A robot shows its battery charge by green LEDs behind a battery-shaped window in a round black cover. The window needs a lens.

- The cover is part of a horizontal cylinder of 31 mm radius, with a 2.2 mm wall.
- The window lies at the front, its middle 7 mm below the cylinder's axis. It is 28.2 × 17.2 mm, with a terminal 9.2 mm high that brings the length to 34.2. Its sides have 1 degree of draft and narrow inward.
- There are five columns of three LEDs, 5.6 mm apart across and 5 mm in height, and one more LED in the terminal. They sit on a board some 8 mm behind the wall.
- Each LED should show as a dot of its own, and the sign should be legible when unlit.
- Pupils touch and knock it; nothing may stand out from the cover.
- 800 a year.

The lens has to pass light, show its shape when dark and survive knocks. Green, translucent polycarbonate does all three, and injection moulding gives the curved face and the outline in one shot.

The outside follows the cover's 31 mm radius and the inside its inner face, so the lens is 2.2 mm thick. It lies flush, offers no edge to a fingernail, and cools evenly in the mould.

The outline is the battery sign, 28 × 17 mm with a terminal 9 mm high, 34 mm long in all. It leaves 0.12 mm to the window on every side. Its edges have the same 1 degree of draft, so the lens goes in from the front, and adhesive in the gap holds it. The draft doesn't stop it at the right depth: the gap would close only after 0.12 / tan 1° = 6.9 mm, three times the wall. So cover and lens lie on a block of 28.8 mm radius, which keeps their inner faces level, until the adhesive has set.

Over each of the 16 LEDs the outer face has a round dimple, 4 mm across and 0.4 deep. The dimples mark the dots when the lamps are off.

When they are on, the lens alone can't keep the dots apart. From 8 mm behind, a lit LED throws almost half as much light on the next column's dot, 5.6 mm away, as on its own, and the translucent lens spreads it all. So the board's designer is asked for a black grid, glued to the board, with a 3 mm hole round each LED; this suits LEDs of 1.6 × 0.8 mm. The grid is 34 × 16 mm and 8 mm high in the middle. Its front is rounded to 28.5 mm radius about the cover's axis, so it ends 0.3 mm from the lens, whose inner face stays smooth for it. Holes as wide as the dimples would leave walls of only 1 mm between the rows, which the lens would blur; these leave 2 mm.

CAD program (build123d, mm):

```python
"""Gauge lens."""

import math
from build123d import *

KNUCKLE_R = 31
KNUCKLE_WALL = 2.2  # the gauge board's black grid ends 0.3 behind it
SLEEVE_D = 50
GAUGE_DIP = 13
GAUGE_BODY, GAUGE_TIP = (28, 17), (6, 9)  # the lit battery
GAUGE_BARS, GAUGE_ROW, GAUGE_DOT_D, GAUGE_DOT_DEPTH = 5, 5, 4, 0.4


def sin(degrees):
    return math.sin(math.radians(degrees))


UP = (Align.CENTER, Align.CENTER, Align.MIN)
FRONT = Rot(90, 0, 0)
GAUGE_BAR_XS = [GAUGE_BODY[0] / GAUGE_BARS * (bar + 0.5) - (GAUGE_BODY[0] + GAUGE_TIP[0]) / 2 for bar in range(GAUGE_BARS)]


def gauge_prism(play):
    """The battery sign, drawn through the front of the cover with 1 degree of draft."""
    length = GAUGE_BODY[0] + GAUGE_TIP[0]
    with BuildPart() as prism:
        with BuildSketch(Plane.XZ.offset(KNUCKLE_R + 1)):
            with Locations((-length / 2 - play, -KNUCKLE_R * sin(GAUGE_DIP))):
                RectangleRounded(GAUGE_BODY[0] + 2 * play, GAUGE_BODY[1] + 2 * play, 1.5, align=(Align.MIN, Align.CENTER))
                RectangleRounded(length + 2 * play, GAUGE_TIP[1] + 2 * play, 1.5, align=(Align.MIN, Align.CENTER))
        extrude(amount=-9, taper=1)
    return prism.part


def gauge_dots():
    """A shallow round facet over each LED."""
    spots = [(x, row * GAUGE_ROW) for x in GAUGE_BAR_XS for row in (-1, 0, 1)] + [(GAUGE_BODY[0] / 2 - 0.5, 0)]
    with BuildPart() as dots:
        with Locations([Pos(x, 0, z - KNUCKLE_R * sin(GAUGE_DIP)) * FRONT for x, z in spots]):
            Cylinder(GAUGE_DOT_D / 2, KNUCKLE_R + 1, align=UP)
        Cylinder(KNUCKLE_R - GAUGE_DOT_DEPTH, SLEEVE_D, rotation=(0, 90, 0), mode=Mode.SUBTRACT)
    return dots.part


with BuildPart() as lens:
    add(gauge_prism(0))
    Cylinder(KNUCKLE_R, SLEEVE_D, rotation=(0, 90, 0), mode=Mode.INTERSECT)
    Cylinder(KNUCKLE_R - KNUCKLE_WALL, SLEEVE_D, rotation=(0, 90, 0), mode=Mode.SUBTRACT)
    add(gauge_dots(), mode=Mode.SUBTRACT)

result = lens.part
```
